The frame of a dental handpiece joins a straight body to a neck that leans 19° from it; all distances here run from the point where the two axes cross. Backwards it takes a 7 mm ball bearing that slides between 3.25 and 5.25 mm with a 0.25 mm wave washer ahead of it, a socket with a 10 × 0.5 mm male thread, a 9 mm register and a shoulder at 16.5 mm, and a grip with a 13 × 0.5 mm female thread that clamps a 14.6 mm ring against a face at 10.7 mm. Along the neck it takes a 5.57 mm sleeve with a 6.27 mm collar from 8.8 mm on, a neck 7.3 mm across with eight square teeth whose tips stand at 9.9 mm, and a nut with an 8.5 × 0.5 mm thread; 5.2 mm gears turn at the crossing, the joints are tightened to 2 N m at most, and 4,000 a year go through steam at 135 °C.

Neighbours on two axes locate on this piece, so it is one solid: brass C360, which cuts clean fine threads, plated with satin chrome against steam.

It is turned on the body's axis, then held at 19° and turned again for the spigot. The blank must therefore contain the whole slanted spigot. A conical seat round the spigot's foot gives the second tool a clear way out and the nut a neat end. Both male threads have a relief 0.45 mm deep at their inner ends.

The bearing's bore is 7.01 mm, so the ring slides, and stops at a 5.8 mm shoulder that backs the wave washer. Bores of 5.8 and 5.6 mm run 0.5 mm past the crossing and give the gears room. Eight gaps, 1.46 mm wide and 1.2 mm deep, take the neck's teeth and stop the head twisting. The rim round the sleeve's collar is only 0.5 mm thick, set by the 7.3 mm neck.

Seven dimples, cut with a 10 mm ball, give the fingers hold.

The model, in OpenSCAD:

```openscad
// Knee.

$fn = 96;
eps = 0.01;

BEND = 19;
BEND_Z = 50;
RING_FIT = 0.01;  // on the seat of a ball bearing's outer ring, which slides; its shaft is line to line
BEND_GEAR_L = 3.25;  // from the back to the tooth tips and the apex, which lie at the bend
BEARING_D = 7;
BEARING_SEAT = BEARING_D + RING_FIT;
RING_FACE = 0.6;
SHOULDER_D = BEARING_D - 2 * RING_FACE;  // clears the inner rings
WAVE_H = 0.25;
BODY_R = 7.3;
GRIP_L = 37.8;
RING_W = 1.5;
BODY_THREAD = 13;
PITCH = 0.5;
SOCKET_FRONT = 33.5;  // its front face is screwed tight against the knee
SOCKET_L = 39.8;
NOSE_THREAD = 10;
NOSE_THREAD_Z = [34.5, 37.5];
REGISTER_D = 9;
INPUT_GEAR_Z = BEND_Z - BEND_GEAR_L;
KNEE_Z = GRIP_L + RING_W - BEND_Z;
KNEE_REAR = SOCKET_FRONT - BEND_Z;
KNEE_TAP_Z = NOSE_THREAD_Z[1] + 0.3 - BEND_Z;
REGISTER_Z = [KNEE_TAP_Z + 0.8, SOCKET_L + 0.2 - BEND_Z];
KNEE_SHOULDER = INPUT_GEAR_Z + WAVE_H - BEND_Z;
KNEE_THREAD_END = GRIP_L - 0.8 - BEND_Z;
BARREL_TOP = [5.3, 6.5];
BARREL_CORNER_Z = -3;
BARREL_ROUND = 70;
BARREL_LEAN = atan((BODY_R - BARREL_TOP[0]) / (BARREL_TOP[1] - BARREL_CORNER_Z));
BARREL_STEPS = 24;
BARREL_ARC = [
    for (i = [0 : BARREL_STEPS])
        let (a = BARREL_LEAN * i / BARREL_STEPS)
        [BODY_R - BARREL_ROUND * (1 - cos(a)),
         BARREL_CORNER_Z + BARREL_ROUND * (sin(a) - tan(BARREL_LEAN / 2))]
];
BARREL = concat([[BODY_R, KNEE_Z]], BARREL_ARC, [BARREL_TOP]);
KNEE_TAIL = [
    [BODY_THREAD / 2 - 0.35, KNEE_REAR],
    [BODY_THREAD / 2, KNEE_REAR + 0.35],
    [BODY_THREAD / 2, KNEE_Z]
];
RELIEF_W = 1;
RELIEF_DEPTH = 0.45;
SEAT_Z = 4.2;
SEAT_R = 5.1;
SEAT_CONE = 3;
SEAT = [[SEAT_R, SEAT_Z], [SEAT_R + SEAT_CONE, SEAT_Z - SEAT_CONE]];
NUT_THREAD = 8.5;
SPIGOT_THREAD = [6.5, 9.4];
NECK_D = 7.3;
NECK_BORE = 5.6;
CROWN_Z = 11;  // tips of the knee's square teeth
CLAWS = 8;
CLAW_H = 1.2;
CLAW_GAP = 1.46;
JOINT_BORE = 6.3;  // room for the sleeve's collar
JOINT_Z = 8.8;
GEAR_ROOM = 0.5;  // bores run this far past the bend
SPIGOT = [
    [NUT_THREAD / 2 - RELIEF_DEPTH, SEAT_Z - eps],  // sunk into the seat
    [NUT_THREAD / 2 - RELIEF_DEPTH, SPIGOT_THREAD[0]],
    [NUT_THREAD / 2, SPIGOT_THREAD[0]],
    [NUT_THREAD / 2, SPIGOT_THREAD[1] - 0.35],
    [NUT_THREAD / 2 - 0.35, SPIGOT_THREAD[1]],
    [NECK_D / 2, SPIGOT_THREAD[1]],
    [NECK_D / 2, CROWN_Z]
];
DIMPLES = 7;
DIMPLE_BALL = 10;
DIMPLE = [[6.35, -1], [6, 1]];  // [radius, z] at the two ends of a dimple's floor

// A round piece about z, closed at its bore. Points are [radius, z].
module turned(outline, bore = 0) {
    rotate_extrude()
        polygon(concat(
            [[bore / 2, outline[0][1]]],
            outline,
            [[bore / 2, outline[len(outline) - 1][1]]]
        ));
}

module bore(d, z0, z1) {
    translate([0, 0, z0])
        cylinder(d = d, h = z1 - z0);
}

// Tilts a part from the z axis to the neck's axis.
module slant() {
    rotate([0, BEND, 0])
        children();
}

// The gaps between the square teeth of the head joint, whose tips lie at the crown.
module claw_gaps() {
    for (i = [0 : CLAWS - 1])
        rotate([0, 0, i * 360 / CLAWS])
            translate([NECK_D / 4, -CLAW_GAP / 2, CROWN_Z - CLAW_H])
                cube([NECK_D / 2, CLAW_GAP, CLAW_H + eps]);
}

// The room that a ball takes as it runs along the floor of the dimple on the -x side.
module dimple() {
    hull()
        for (p = DIMPLE)
            translate([-p[0] - DIMPLE_BALL / 2, 0, p[1]])
                sphere(d = DIMPLE_BALL);
}

module knee() {
    difference() {
        union() {
            difference() {
                turned(concat(KNEE_TAIL, BARREL));
                turned([[BODY_R, KNEE_THREAD_END], [BODY_R, KNEE_THREAD_END + RELIEF_W]],
                       BODY_THREAD - 2 * RELIEF_DEPTH);
                slant() turned(concat(SEAT, [[SEAT_R + SEAT_CONE, CROWN_Z]]));
            }
            slant() turned(SPIGOT);
        }
        bore(NOSE_THREAD, KNEE_REAR - eps, KNEE_TAP_Z);
        bore(NOSE_THREAD - PITCH, KNEE_REAR - eps, REGISTER_Z[0]);
        bore(REGISTER_D, REGISTER_Z[0] - eps, REGISTER_Z[1]);
        bore(BEARING_SEAT, KNEE_REAR - eps, KNEE_SHOULDER);
        bore(SHOULDER_D, KNEE_REAR - eps, GEAR_ROOM);
        slant() bore(NECK_BORE, -GEAR_ROOM, CROWN_Z + eps);
        slant() bore(JOINT_BORE, JOINT_Z, CROWN_Z + eps);
        slant() claw_gaps();
        for (i = [0 : DIMPLES - 1])
            rotate([0, 0, i * 360 / DIMPLES])
                dimple();
    }
}

knee();
```
